The electronics of a powered chair lifter sit in a printed plastic box that faces the carer. It needs a lid that fitters can take off with a hex key.

- The box is 200 x 160 mm outside, with 6 mm corner radii and 3 mm walls.
- Four M3 threads stand in its corners, flush with the rim, on a 186 x 146 mm pattern.
- Wires inside rise up to 10.5 mm above the rim.
- An emergency stop box, 68 mm square, stands on the box's upper 200 mm side, its middle 42 mm to the carer's right of the box's. It reaches 8 mm past the rim, over the lid's upper side.
- The lid must find its place on the box by itself, though both may come out a few tenths off size.
- No screw head may stand out, and no edge may be sharp, as hands and clothes brush past.
- It is wiped with disinfectant and carries no load.

Make 12 a year.

The wires need room above the rim, so the lid is a shallow tray and not a plate: 14 mm deep with a 3 mm face, which leaves 11 mm inside. At twelve a year I print it in PA12.

A lip on each of the four sides, 1.5 mm thick and 2 mm high, drops into the box and locates the lid. It has 0.6 mm of play a side, because both prints scatter, and a 0.5 mm bevel to lead it in. The lips stop short of the corners, where the screw posts stand. Ribs behind them tie them to the wall, so they don't snap off.

Four 11 mm posts carry the screws' force straight to the box's threads. The heads sink into 6.5 mm holes, 4 mm deep, and stay below the face. The outer edge is rounded by 2 mm.

A flat upper side would have no gap under the stop box, so a lid a few tenths too big would jam there. That side therefore has a recess 1 mm deep, centred under the stop box; its floor is 72 mm wide and 9 mm high from the rim. 2 mm of wall stays, with the rib behind it. The recess's sides slope at 45 degrees, so they leave no sharp edge.

The screw holes are 4 mm. The usual 3.4 mm would give only 0.2 mm a side. With the lid 0.3 mm too long and the box 0.3 mm too short, each screw is out by 0.6 x 186 / 200 / 2 = 0.28 mm. Holes of 4 mm give 0.5 mm a side, and the 5.5 mm heads still cover them.

The part in CadQuery (millimetres):

```python
"""Box lid. Lies on its face; a lip locates it in the box. Its upper side is at -Y, the carer's right at +X."""

import cadquery as cq

BOTTOM = (True, True, False)
STOP_X = 42  # middle of the stop box
BOX_W = 200
BOX_H = 160
LID_D = 14
BOX_R = 6
BOX_WALL = 3
LID_PATTERN = (186, 146)


def disc(d, z0, z1, pattern):
    return cq.Workplane("XY", origin=(0, 0, z0)).rarray(*pattern, 2, 2).circle(d / 2).extrude(z1 - z0)


def tray(width, height, corner, deep, wall, edge):
    """An open case on z = 0."""
    hollow = (
        cq.Workplane("XY", origin=(0, 0, wall))
        .box(width - 2 * wall, height - 2 * wall, deep - wall, centered=BOTTOM)
        .edges("|Z")
        .fillet(corner - wall)
    )
    return (
        cq.Workplane("XY")
        .box(width, height, deep, centered=BOTTOM)
        .edges("|Z")
        .fillet(corner)
        .faces("<Z")
        .edges()
        .fillet(edge)
        .cut(hollow)
    )


LID_SINK = 4
LID_HOLE = 4  # for M3; prints 0.3 off size put a screw out by 0.28
STOP_RECESS = (72, 1, 9)  # its floor's width, its depth, and its floor's height from the rim
LID_PLAY, LID_LIP_T, LID_LIP_H, LID_LEAD_IN = 0.6, 1.5, 2, 0.5  # the play on each side takes up the scatter of both prints


def lip(length, reach):
    """The lip at +Y with the rib that carries it; reach is the lip's outer side."""
    top = LID_D + LID_LIP_H
    return (
        cq.Workplane("YZ")
        .polyline(
            [
                (reach - LID_LIP_T, 1),
                (reach + 2 * LID_PLAY, 1),
                (reach + 2 * LID_PLAY, LID_D),
                (reach, LID_D),
                (reach, top - LID_LEAD_IN),
                (reach - LID_LEAD_IN, top),
                (reach - LID_LIP_T, top),
            ]
        )
        .close()
        .extrude(length / 2, both=True)
    )


inside = [size - 2 * (BOX_WALL + LID_PLAY) for size in (BOX_W, BOX_H)]
lid = tray(BOX_W, BOX_H, BOX_R, LID_D, BOX_WALL, 2)
lid = lid.union(disc(11, 1, LID_D, LID_PATTERN))
for angle in (0, 180):
    lid = lid.union(lip(inside[0] - 30, inside[1] / 2).rotate((0, 0, 0), (0, 0, 1), angle))
    lid = lid.union(lip(inside[1] - 30, inside[0] / 2).rotate((0, 0, 0), (0, 0, 1), angle + 90))
lid = lid.cut(disc(LID_HOLE, 0, LID_D, LID_PATTERN))
lid = lid.cut(disc(6.5, 0, LID_SINK, LID_PATTERN))

wide, deep, high = STOP_RECESS
# gap under the stop box; its sides slope at 45 degrees, so no edge is sharp
gap = cq.Workplane("XY").wedge(
    wide + 4 * deep, 2 * deep, 2 * high + 4 * deep, 2 * deep, 2 * deep, wide + 2 * deep, 2 * high + 2 * deep
)
lid = lid.cut(gap.translate((STOP_X, -BOX_H / 2, LID_D)))

result = lid
```
